Design the left outer cover of a wheeled medical console. Datum: floor and centreline; x runs aft from the front seam.

- It closes the side from x 0 to 429. The front cover's edge stands 203 mm out up to a height of 638 mm, then curves in.
- Screen and deck edges lie about 180 mm out, at heights of 745 (x 0), 834 (x 161) and 791 mm (x 429).
- Wheel: centre x 383, height 100, radius 100; its outer face is 235 mm out.
- Cooling air enters through frame slots at x 56 to 126, heights 357 to 484.
- Brackets bonded inside meet the frame 135 mm out: at x 163, heights 190 and 600, and at x 408, heights 310 and 530. The cover slides 12 mm forward onto the first two.
- Stay within 260 mm of the centreline and 50 mm or more off the floor.
- Indoor use, wiped daily, flame-retardant; 150 a year.

At 150 a year a shell nearly 800 mm tall does not repay an injection mould. It is vacuum-formed from 3 mm flame-retardant ABS in a hollow tool, so the visible face takes the tool's shape; then it is routed and painted.

Forming wants a shape that leaves the tool in one direction. The cover therefore ends 181 mm out, where its rounded shoulder meets screen and deck, and at any point along its length each height has one width, so it draws sideways. The main wall lies 203 mm out to match the front cover. Round the wheel it flares to 228 mm. A hollow up to 13 mm deep lies round the air opening and fades out at x 153, and aft of x 193 the upper side stands up to 9 mm proud; these steps also stiffen the thin sheet.

The router cuts the wheel arch, which clears the tyre by about 27 mm, and a tall opening for air, roughly 335 × 74 mm, which partly overlaps the slots. The skirt ends 62 mm above the floor. Front and rear edges stop 0.3 mm short of their seams. The shell has no screw holes, as it is held by parts bonded inside.

The model, in build123d:

```python
"""Near side shell, the console's left cover. Here x = 0 lies 183 mm aft of the front seam, the left is -y, and z = 0 is the floor."""

import math
from bisect import bisect
from functools import cache
from build123d import *

NEAR = (0, -1, 0)
WALL = 3
SEAM = 0.3
SKIRT_Z = 62
DECK_Z = 834
SEAM_X, RIDGE_X, REAR_X = -183, -22, 246
HALF_W, PANEL_HALF_W = 203, 181
PANEL_SLOPE = 29
DECK_FLAT_X, DECK_R = 20, 620
ARCH_TOP = [(-200, 62), (-130, 68), (-60, 83), (-10, 116), (30, 171), (77, 225), (128, 259), (190, 276), (270, 278)]  # x, z
ARCH_FLARE = [(-200, 0), (-183, 0), (-60, 12), (60, 24), (130, 25), (270, 25)]  # x, how far it stands out
SWEEP = [(-200, 164), (-160, 152), (-128, 148), (-100, 168), (-60, 214), (-16, 280), (18, 360), (47, 432), (78, 490), (116, 540), (161, 572), (208, 586), (270, 584)]  # x, z
BROW = [(-200, 505), (-165, 552), (-144, 586), (-125, 609), (-102, 627), (-73, 637), (-40, 636), (270, 650)]  # x, z
SCOOP = [(-200, 13), (-150, 13), (-90, 9), (-30, 0), (270, 0)]  # x, how deep the band between sweep and brow lies
PROUD = [(-200, 0), (10, 0), (110, 5), (246, 9), (270, 9)]  # x, how far all above the sweep stands out
SHOULDER_LINE = [(-200, 631), (-183, 638), (-140, 657), (-57, 692), (36, 712), (134, 722), (270, 718)]  # x, z
SIDE_OPENING = [(-108, 579, 6), (-91, 545, 60), (-88, 440, 500), (-108, 325, 300), (-140, 246, 22), (-162, 244, 4), (-160, 374, 80), (-131, 440, 1.5), (-157, 422, 3), (-153, 490, 200), (-145, 533, 40)]
WHEEL_ARCH = [(52, 0), (80, 222, 125), (300, 232), (300, 0)]


def steps(a, b, count):
    return [a + (b - a) * k / count for k in range(count + 1)]


def block(x0, x1, y0, y1, z0, z1, mode=Mode.ADD):
    with Locations(((x0 + x1) / 2, (y0 + y1) / 2, (z0 + z1) / 2)):
        Box(abs(x1 - x0), abs(y1 - y0), abs(z1 - z0), mode=mode)


def rounded(*corners):
    """A face through corners (x, y) or (x, y, radius)."""
    turns, points = [], [Vector(*c[:2]) for c in corners]
    for k, corner in enumerate(corners):
        p, r = points[k], corner[2] if len(corner) > 2 else 0
        a, b = (points[k - 1] - p).normalized(), (points[(k + 1) % len(points)] - p).normalized()
        half = math.radians(a.get_angle(b)) / 2
        turns.append((p + a * (r / math.tan(half)), p + (a + b).normalized() * (r / math.sin(half) - r), p + b * (r / math.tan(half))) if r else (p, p, p))
    lines = [Edge.make_line(a[2], b[0]) for a, b in zip(turns, turns[1:] + turns[:1]) if (a[2] - b[0]).length > 1e-6]
    face = Face(Wire(lines + [Edge.make_three_point_arc(*t) for t in turns if (t[0] - t[2]).length > 1e-6]))
    return face if face.normal_at().Z > 0 else -face


def through(rows, x, column=1):
    """The value at x of a fair curve through the rows, which never overshoots them."""
    xs, ys = [r[0] for r in rows], [r[column] for r in rows]
    k = min(max(bisect(xs, x) - 1, 0), len(xs) - 2)
    rate = [(ys[i + 1] - ys[i]) / (xs[i + 1] - xs[i]) for i in range(len(xs) - 1)]
    slope = [rate[0], *(2 * p * q / (p + q) if p * q > 0 else 0 for p, q in zip(rate, rate[1:])), rate[-1]]
    h = xs[k + 1] - xs[k]
    t = (x - xs[k]) / h
    return (1 + 2 * t) * (1 - t) ** 2 * ys[k] + t * (1 - t) ** 2 * h * slope[k] + t * t * (3 - 2 * t) * ys[k + 1] + t * t * (t - 1) * h * slope[k + 1]


def ease(t):
    return (1 - math.cos(math.pi * min(max(t, 0), 1))) / 2


def between(a, b, t):
    return tuple(p + (q - p) * t for p, q in zip(a, b))


def bezier(points, t):
    while len(points) > 1:
        points = [between(a, b, t) for a, b in zip(points, points[1:])]
    return points[0]


def under(surface, u, v, depth, e=1e-4):
    """The point that lies depth under a surface, square to it."""
    point = surface(u, v)
    a, b = ([q - p for p, q in zip(point, near)] for near in (surface(u + e, v), surface(u, v + e)))
    normal = [a[i - 2] * b[i - 1] - a[i - 1] * b[i - 2] for i in range(3)]
    return tuple(p - n * depth / math.hypot(*normal) for p, n in zip(point, normal))


def profile(surface, u, spans, depth, axis):
    """The section of a surface where the coordinate axis (0, 1, 2) is u, depth under it: one edge for each span of v."""
    def point(v):
        at = u
        for _ in range(4 if depth else 1):
            found = under(surface, at, v, depth)
            at += u - found[axis]
        return Vector(*(u if i == axis else c for i, c in enumerate(found)))
    rows = [[point(v) for v in span] for span in spans]
    return [Edge.make_spline(row, parameters=list(range(len(row)))) if len(row) > 2 else Edge.make_line(*row) for row in rows]


def skin(surface, stations, spans, axis, top=0, bottom=WALL):
    """A sheet of even thickness under a surface, lofted through its stations."""
    wires = []
    for u in stations:
        outer, inner = profile(surface, u, spans, top, axis), profile(surface, u, spans, bottom, axis)
        wires.append(Wire([*outer, Edge.make_line(outer[-1] @ 1, inner[-1] @ 1), *inner[::-1], Edge.make_line(inner[0] @ 0, outer[0] @ 0)]))
    return Solid.make_loft(wires)


def panel_z(x):
    return DECK_Z + (x - RIDGE_X) * math.tan(math.radians(PANEL_SLOPE))


def top_z(x, blend):
    """Height of the top, over screen and deck, with the ridge rounded over blend."""
    run = (x - RIDGE_X - math.hypot(x - RIDGE_X, blend)) / 2
    return panel_z(RIDGE_X + run) - (DECK_R - math.sqrt(DECK_R**2 - max(x - DECK_FLAT_X, 0) ** 2))


def shoulder(low, high, t, crown_z):
    """The rounded shoulder from a point of the wall up to a point of the top."""
    return bezier([low, (*between(low, high, 0.25)[:2], low[2] + 0.85 * (crown_z - low[2])), high], t)


@cache
def side_lines(x):
    """Heights and half widths at which the side's bands meet, from the skirt to the shoulder."""
    def edges(rows, width):
        rise = width / 2 * math.hypot(1, (through(rows, x + 6) - through(rows, x - 6)) / 12)
        return through(rows, x) - rise, through(rows, x) + rise
    upper = HALF_W + through(PROUD, x)
    scoop = upper - through(SCOOP, x) * ease((x - SEAM_X - 1) / 22)
    arch = HALF_W + through(ARCH_FLARE, x)
    return [SKIRT_Z - 22, *edges(ARCH_TOP, 24), *edges(SWEEP, 17), *edges(BROW, 17), through(SHOULDER_LINE, x)], [arch, arch, HALF_W, HALF_W, scoop, scoop, upper, upper]


def side_surface(x, v):
    """The near side; v counts its bands upward: arch, its ramp, wall, sweep, scoop, brow, wall, shoulder."""
    (zs, ws), k = side_lines(x), min(int(v), 7)
    if k == 7:
        return shoulder((x, -ws[7], zs[7]), (x, -PANEL_HALF_W, top_z(x, 5)), v - 7, top_z(x, 25))
    return x, -(ws[k] + (ws[k + 1] - ws[k]) * ease(v - k)), zs[k] + (zs[k + 1] - zs[k]) * (v - k)


SIDE_NET = ([SEAM_X - 12 + 4.5 * k + 0.07 * k * k for k in range(56)], [steps(k, k + 1, n) for k, n in enumerate((1, 10, 1, 6, 1, 6, 1))] + [steps(7, 8.15, 10)], 0)


@cache
def make_side_shell_near():
    with BuildPart() as shell:
        add(skin(side_surface, *SIDE_NET))
        block(SEAM_X + SEAM, REAR_X - SEAM, -300, -PANEL_HALF_W, SKIRT_Z, 900, Mode.INTERSECT)
        extrude([Plane.XZ * rounded(*outline) for outline in (SIDE_OPENING, WHEEL_ARCH)], amount=300, dir=NEAR, mode=Mode.SUBTRACT)
    return shell.part


def point(frame, *xyz):
    return (frame * Pos(*xyz)).position


result = make_side_shell_near()
```
